Design the bracket that carries the elbow drive of a robot's left arm; two a year. Heights count up from the elbow axis, depths from the drive's seat face, positive toward the drive.

- Drive: 66 mm across, with a 45 mm spigot, 2 mm high, and six M4 threads on a 56 mm circle. Its output, 42 mm across, turns inside the spigot and reaches through the bracket to depth −9 mm.
- The forearm's plate turns at depth −9 mm, over 130 degrees.
- Upper arm: a foot 56 mm wide and 20 mm high, its face at depth +14 mm, its centre 111 mm up and 30 mm behind the axis. It has M5 threads 22 mm either side, 5 mm above and below centre, and two 4 mm dowels 13 mm either side, whose holes are drilled and reamed through the bracket into the foot with the two screwed together.
- A cover is held by two 3 mm screws, 95 mm up, 20 mm either side of the foot's middle.
- Above 75 mm the torso passes close by: nothing may stand behind depth 0, screw heads included.
- Load: 25 N m held in bending, 40 N m peak about the elbow axis.

The drive's seat and the foot lie 14 mm apart in depth, and the torso forbids filling the space behind the upper end. The bracket is therefore cranked: two 8 mm plates joined by a web between 58 and 72 mm up. It is milled from one piece of 6061, since a bolted step would need more room than the web.

The lower plate leaves 1 mm to the turning forearm, so the six M4 heads are sunk 4.2 mm. The upper plate's back lies at depth +6 mm. The 5 mm heads of the M5 screws still end 1 mm short of the limit.

In bending, 25 N m on the upper plate, 56 × 8 mm less two 3.4 mm holes, gives about 48 MPa. 6061 yields at about 275.

The inner corners of the crank have 2 mm radii. A 20 mm radius eases the notch where the round end meets the offset arm.

CAD program (CadQuery, mm):

```python
"""Elbow mount left: x is the height over the elbow axis, y points forward, and the drive's seat face, depth 0, lies at z = 8."""

import math
import cadquery as cq

CLEAR = {3: 3.4, 4: 4.5, 5: 5.5}  # clearance holes
COUNTERBORE = {4: 7.6}
LEAD_IN = 0.4

# The elbow's drive
DRIVE_D = 66
DRIVE_SCREW, DRIVE_COUNT = 4, 6
MOUNT_CIRCLE = 56
SPIGOT = 45

UPPER_ARM = 280
ELBOW_FORWARD = 30
TWIST_FACE = 159  # under the shoulder
LINK_T = 8
CRANK, CRANK_WEB = 14, (58, 72)  # the step; from and to what height over the elbow it lies
GRIP = {4: 3.8}  # left under a sunk head
HEEL_FILLET = 2
COWL_PITCH = 40
COWL_SCREWS = 185  # under the shoulder

# Where the link plate is screwed and dowelled onto the foot of the next
CORNER_WIDTH = 56
CORNER_FOOT = 20  # its height
CORNER_SCREW = 5
CORNER_COLUMNS, CORNER_ROWS = 44, 10  # pitches
CORNER_PIN = 4
CORNER_PIN_PITCH = 26


def paddle(radius, reach, width, t, shift=0):
    """A round end that runs out to a straight edge."""
    corners = []
    for side in (-1, 1):
        x, y = reach - 8, shift + side * width / 2
        touch = math.atan2(y, x) + side * math.acos(radius / math.hypot(x, y))
        corners += [(radius * math.cos(touch), radius * math.sin(touch)), (x, y), (reach, y)][::-side]
    web = cq.Workplane("XY").polyline(corners).close().extrude(t)
    return cq.Workplane("XY").circle(radius).extrude(t).union(web)


reach, t = UPPER_ARM - TWIST_FACE, LINK_T + CRANK
edge_y = CORNER_WIDTH / 2 - ELBOW_FORWARD

plate = (
    paddle(DRIVE_D / 2 + 0.5, 72, CORNER_WIDTH, t, -ELBOW_FORWARD)
    .union(
        cq.Workplane("XY", origin=(64, edge_y - CORNER_WIDTH, 0))
        .box(reach - 64, CORNER_WIDTH, t, centered=False)
    )
    .edges("|Z")
    .edges(cq.selectors.NearestToPointSelector((64, edge_y, t / 2)))
    .fillet(20)
)

# The crank: the plate steps up from the drive's level to the link's
above = (
    cq.Workplane("XY", origin=(-reach, -reach, LINK_T))
    .box(reach + CRANK_WEB[0], 2 * reach, 2 * t - LINK_T, centered=False)
    .edges("|Y")
    .fillet(HEEL_FILLET)
)
below = (
    cq.Workplane("XY", origin=(CRANK_WEB[1], -reach, -t))
    .box(2 * reach - CRANK_WEB[1], 2 * reach, t + CRANK, centered=False)
    .edges("|Y")
    .fillet(HEEL_FILLET)
)
plate = plate.cut(above).cut(below)

# The drive's seat
bore = (
    cq.Workplane("XZ")
    .polyline([
        (0, 0),
        (SPIGOT / 2, 0),
        (SPIGOT / 2, LINK_T - LEAD_IN),
        (SPIGOT / 2 + LEAD_IN, LINK_T),
        (0, LINK_T),
    ])
    .close()
    .revolve(360, (0, 0, 0), (0, 1, 0))
)
plate = (
    plate.cut(bore)
    .faces("<Z").workplane(origin=(0, 0, 0))
    .polarArray(MOUNT_CIRCLE / 2, 0, 360, DRIVE_COUNT)
    .cboreHole(CLEAR[DRIVE_SCREW], COUNTERBORE[DRIVE_SCREW], LINK_T - GRIP[DRIVE_SCREW])
)

# Screws and dowels of the corner, then the cowl's screws
plate = (
    plate
    .faces(">Z").workplane(origin=(reach - CORNER_FOOT / 2, -ELBOW_FORWARD, 0))
    .rarray(CORNER_ROWS, CORNER_COLUMNS, 2, 2)
    .hole(CLEAR[CORNER_SCREW])
    .faces(">Z").workplane(origin=(reach - CORNER_FOOT / 2, -ELBOW_FORWARD, 0))
    .rarray(1, CORNER_PIN_PITCH, 1, 2)
    .hole(CORNER_PIN)
    .faces(">Z").workplane(origin=(UPPER_ARM - COWL_SCREWS, -ELBOW_FORWARD, 0))
    .rarray(1, COWL_PITCH, 1, 2)
    .hole(CLEAR[3])
)

result = plate
```
